- Yearly need: 200,000, one in each small servo.
- Purpose: drive the servo's output wheel, the most heavily loaded mesh. Heights in mm from the pinion's lower end.
- Output wheel: brass, 30 teeth, module 0.4, shift -0.24, turned at 3:1, axis 8.1 away, face from 2.45 to 6.65.
- Input: a separate wheel from 0 to 2.2, into which the pinion is pressed from above. Its hole has 10 teeth, module 0.4, shift +0.5: 4.185 across the tips, 3.55 across the roots, countersunk on top.
- Bearing: a fixed steel pin of 1.48, greased, at up to 218 rpm.
- End faces: another gear 0.05 below, and the plastic case at 6.9.
- Stall torque 0.21 N·m, for a second or two at a time.

At stall the teeth push with up to 0.21 / 0.002025 = 104 N, before friction in the mesh, and each of the ten meets the load three times as often as a tooth of the wheel. Phosphor bronze is harder than the brass it runs against, so it suits the pinion.

The teeth are module 0.4 with a shift of +0.5, which thickens their roots. They are hobbed along the whole of a turned blank, since the wheel is a separate piece. The lowest 2.2 mm is turned down to 4.20 mm across the tips, 0.015 mm over the hole. The press holds it, and the tooth flanks carry the torque. The full 5.15 mm teeth above seat on the wheel.

The bore is 1.5 mm over the whole length, with 0.95 mm of metal to the tooth roots. Teeth reach 6.7 mm, past the output wheel's upper face. A hub 2.2 mm across ends the part at 6.85 mm, and only this hub rubs on the case.

The part in CadQuery (millimetres):

```python
"""Third pinion."""

import math
import cadquery as cq

PRESSURE_ANGLE = 20

MODULE = 0.4
TEETH = 10
SHIFT = 0.5
TIP = 5.15
THINNING = 0.015

FACE = 2.2
LENGTH = 6.85
STUB = 4.2
BORE = 1.5
LEAD_IN = 0.15
FINE_LEAD_IN = 0.1
HUB_D = 2.2
HUB_H = 0.15


def polar(radius, degrees):
    return radius * math.cos(math.radians(degrees)), radius * math.sin(math.radians(degrees))


def half_tooth(radius):
    """Half the angle that an involute tooth spans at this radius."""
    pressure, pitch_r = math.radians(PRESSURE_ANGLE), MODULE * TEETH / 2
    thickness = MODULE * (math.pi / 2 + 2 * SHIFT * math.tan(pressure)) - THINNING
    roll = math.acos(min(1, pitch_r * math.cos(pressure) / radius))
    return math.degrees(thickness / 2 / pitch_r + math.tan(pressure) - pressure - math.tan(roll) + roll)


def tooth_outline(tip):
    """Spur teeth between the root and tip diameters, with one tooth on the x axis."""
    root_r, tip_r = MODULE * (TEETH - 2.5 + 2 * SHIFT) / 2, tip / 2
    start_r = MODULE * TEETH / 2 * math.cos(math.radians(PRESSURE_ANGLE))
    middle_r = start_r + 0.4 * (tip_r - start_r)
    foot, waist, land = (half_tooth(r) for r in (start_r, middle_r, tip_r))
    pitch = 360 / TEETH
    outline = cq.Workplane("XY").moveTo(*polar(root_r, -foot))
    for middle in (k * pitch for k in range(TEETH)):
        outline = (
            outline.lineTo(*polar(start_r, middle - foot))
            .threePointArc(polar(middle_r, middle - waist), polar(tip_r, middle - land))
            .threePointArc(polar(tip_r, middle), polar(tip_r, middle + land))
            .threePointArc(polar(middle_r, middle + waist), polar(start_r, middle + foot))
            .lineTo(*polar(root_r, middle + foot))
            .threePointArc(polar(root_r, middle + pitch / 2), polar(root_r, middle + pitch - foot))
        )
    return outline.close()


def pinion_profile():
    """Radius and height along a pinion's blank: the stub with its lead-in, the full teeth, and the thrust hub."""
    stub_r, tip_r, teeth_top = STUB / 2, TIP / 2, LENGTH - HUB_H
    return [
        (stub_r - FINE_LEAD_IN, 0),
        (stub_r, LEAD_IN),
        (stub_r, FACE),
        (tip_r, FACE),
        (tip_r, teeth_top),
        (HUB_D / 2, teeth_top),
        (HUB_D / 2, LENGTH),
    ]


blank = (
    cq.Workplane("XZ")
    .polyline([(BORE / 2, 0), *pinion_profile(), (BORE / 2, LENGTH)])
    .close()
    .revolve(360, (0, 0, 0), (0, 1, 0))
)

result = tooth_outline(TIP + 0.02).extrude(LENGTH).intersect(blank)
```
